This hollow shaft carries a joint motor's rotor at 3,030 rpm and drives a strain wave gear with up to 0.39 N m and 40 N of thrust, while a slowly turning 14.7 mm cable tube passes through it. Forward from the front face of the rear bearing (20 × 27 × 4): the magnet rotor, 26 mm bore and 9 long, starts at 2.6; the front bearing, 25 × 32 × 4, at 12.7; a lip seal for a 25 mm shaft runs near 21; a coupling ring's face is at 28.4, its two jaws 22.03 apart and reaching 1.8 back; the wave generator's hub, 18.3 mm bore, ends at 35.5 and is sealed by an 18 × 1 O-ring, and another bearing starts at 37.7, for which the tube widens to 14.97 mm between 34.7 and 35.2. Behind the rear bearing, a nut M20 × 0.5, 2.3 long, must clamp its inner ring; plan for 1,000 shafts a year.

The seal decides the material: its lip runs at π × 0.025 × 50.5 = 4 m/s, so I use 42CrMo4 with a hardened land. Land and both bearing journals are ground together after turning, and the shaft is blackened.

The bore is 15.5 mm, 0.4 mm clear of the tube all round, but only 0.265 mm over the last 2 mm at the front, where the tube is 14.97 mm. Diameters step so that everything slides on: the rotor from behind against a 27.4 mm collar, the front bearing from the front over a 24.9 mm land on to its 24.97 mm journal. Rotor and front bearing have 0.03 mm of play and are glued on; the rotor's glue carries the torque. A cone leads the lip up to the land.

Two flats, 22 mm apart and 2 mm long, drive the coupling. The 18 mm nose beyond is left to carry the floating hub, with a 0.6 mm groove for a retaining ring that takes the thrust. The O-ring has to cross that groove, so the tip and the groove's rear side have 20° cones with rounded edges. The groove's front side stays square for the ring.

The part in CadQuery (millimetres):

```python
"""Rotor shaft. Hollow motor shaft

z = 0 is the shaft's rear end and z points forward; the rear bearing's front face lies at z = 6.3.
Names that start with Z_ are heights above the joint's back face, which is 10.9 behind the shaft's rear end.
"""

import math
import cadquery as cq

COVER_H = 11
SKIRT_H, RIM_H = 4.7, 4.6  # narrow and wide part of the plate that holds the rear bearing
HOUSING_H = 14.8
Z_PLATE = COVER_H
Z_HOUSING = Z_PLATE + SKIRT_H + RIM_H
Z_BRIM = Z_HOUSING + HOUSING_H
EDGE, LEAD = 0.2, 0.3  # a broken edge; the lead-in of a seat or spigot
FIT = 0.03
SLIP = 0.015
SHAFT_SEAL = (25, 30, 3)
FRONT_BEARING = (25, 32, 4)
REAR_BEARING = (20, 27, 4)
Z_FRONT_BEARING = 29.9
Z_REAR_BEARING = 13.2
FLEX_L = 23.5
WAVE_W = 6
Z_WAVE = Z_BRIM + FLEX_L - 0.2 - WAVE_W
NOSE_D = 18
WAVE_HUB_H = 5.3
DOG_D, DOG_FLATS, DOG_H, COUPLING_T = 24, 22, 2, 1.5  # shaft and hub each have two flats, at right angles
Z_COUPLING = Z_WAVE - WAVE_HUB_H - COUPLING_T
CLIP, CLIP_GROOVE_W, CLIP_MARGIN, Z_CLIP = (17.4, 20.2, 0.5), 0.6, 1.1, Z_WAVE + 0.3  # bore, outside, thickness
RAMP_ANGLE, RAMP_R = 20, 0.3  # lead-ins for the shaft's O-ring, at the angle of ISO 3601-2, and their rounded edges
RAMP_TAPER = 2 * math.tan(math.radians(RAMP_ANGLE))
NOSE_RAMP = (NOSE_D - CLIP[0]) / RAMP_TAPER  # at the tip, and on the unloaded side of the retaining ring's groove
STACK_H = 8
ROTOR_BORE = 26
ROTOR_H = 9
Z_ROTOR = Z_HOUSING + (STACK_H - ROTOR_H) / 2
SHAFT_BORE, COLLAR_D, SHOULDER_D = 15.5, 27.4, 22.2
SEAL_LAND_D = SHAFT_SEAL[0] - 0.1  # lets the front bearing slide up to its seat
Z_SEAL_LAND, SEAL_CONE = 41.5, 1.5  # its end, and the cone that leads the lip onto it
Z_SHAFT = 10.9
NUT_THREAD = 2.3
RELIEF_D, RELIEF_W = 19.2, 1


def corners(profile):
    """The points (r, z) of a turned profile, whose rows are (diameter, z) or (diameter, z, chamfer)."""
    points, out = [cq.Vector(row[0] / 2, row[1]) for row in profile], []
    for k, (row, p) in enumerate(zip(profile, points)):
        if len(row) > 2:
            beside = (points[k - 1], points[(k + 1) % len(points)])
            out += [p + (q - p).normalized() * row[2] for q in beside]
        else:
            out.append(p)
    return [(p.x, p.y) for p in out]


def turned(profile):
    return cq.Workplane("XZ").polyline(corners(profile)).close().revolve(360, (0, 0), (0, 1))


def at_circles(*places):
    """A test for the edges of a turned part at these places (diameter, z)."""
    return lambda edge: any(math.dist((2 * edge.radius(), edge.Center().z), place) < 0.01 for place in places)


REAR_SHOULDER, ROTOR_START, COLLAR_TOP = (z - Z_SHAFT for z in (Z_REAR_BEARING + REAR_BEARING[2], Z_ROTOR, Z_FRONT_BEARING))
LAND_TOP, DOG_TOP, CLIP_GROOVE = (z - Z_SHAFT for z in (Z_SEAL_LAND, Z_COUPLING, Z_CLIP))
SHAFT_L, JOURNAL_TOP = CLIP_GROOVE + CLIP_GROOVE_W + CLIP_MARGIN, COLLAR_TOP + FRONT_BEARING[2] + 0.2
SHAFT = {
    "thread": (REAR_BEARING[0], 0, 0.4), "thread end": (REAR_BEARING[0], NUT_THREAD),
    "rear journal": (REAR_BEARING[0] - SLIP, NUT_THREAD + RELIEF_W), "rear journal root": (REAR_BEARING[0] - SLIP, REAR_SHOULDER),
    "shoulder": (SHOULDER_D, REAR_SHOULDER, 0.1), "shoulder root": (SHOULDER_D, ROTOR_START),
    "rotor seat": (ROTOR_BORE - FIT, ROTOR_START, LEAD), "rotor stop": (ROTOR_BORE - FIT, ROTOR_START + ROTOR_H),
    "collar low": (COLLAR_D, ROTOR_START + ROTOR_H, 0.1), "collar top": (COLLAR_D, COLLAR_TOP, 0.1),
    "front journal": (FRONT_BEARING[0] - FIT, COLLAR_TOP), "journal end": (FRONT_BEARING[0] - FIT, JOURNAL_TOP),
    "seal land": (SEAL_LAND_D, JOURNAL_TOP + LEAD), "land end": (SEAL_LAND_D, LAND_TOP),
    "dog": (DOG_D, LAND_TOP + SEAL_CONE), "dog top": (DOG_D, DOG_TOP, LEAD),
    "nose root": (NOSE_D, DOG_TOP), "nose": (NOSE_D, SHAFT_L - NOSE_RAMP), "tip": (CLIP[0], SHAFT_L),
    "bore top": (SHAFT_BORE, SHAFT_L, LEAD), "bore low": (SHAFT_BORE, 0, EDGE)}
GROOVE_RAMP = {"crest": (NOSE_D, CLIP_GROOVE - NOSE_RAMP), "flank": (NOSE_D, CLIP_GROOVE), "foot": (CLIP[0], CLIP_GROOVE)}

# What lies outside the dog's two flats
flats = (
    cq.Workplane("XY", origin=(0, 0, DOG_TOP - DOG_H))
    .rarray(1.5 * DOG_FLATS, 1, 2, 1)
    .rect(DOG_FLATS / 2, DOG_FLATS)
    .extrude(DOG_H)
)
shaft = turned([*SHAFT.values()]).cut(flats)
for z, root, width in ((NUT_THREAD, RELIEF_D, RELIEF_W), (CLIP_GROOVE, CLIP[0], CLIP_GROOVE_W)):  # the thread's relief, the retaining ring's groove
    shaft = shaft.cut(cq.Workplane("XY", origin=(0, 0, z)).circle(COLLAR_D).circle(root / 2).extrude(width))
shaft = shaft.cut(turned([*GROOVE_RAMP.values()]))
shaft = shaft.edges("%CIRCLE").filter(at_circles(SHAFT["tip"], SHAFT["nose"], GROOVE_RAMP["crest"])).fillet(RAMP_R)

result = shaft
```
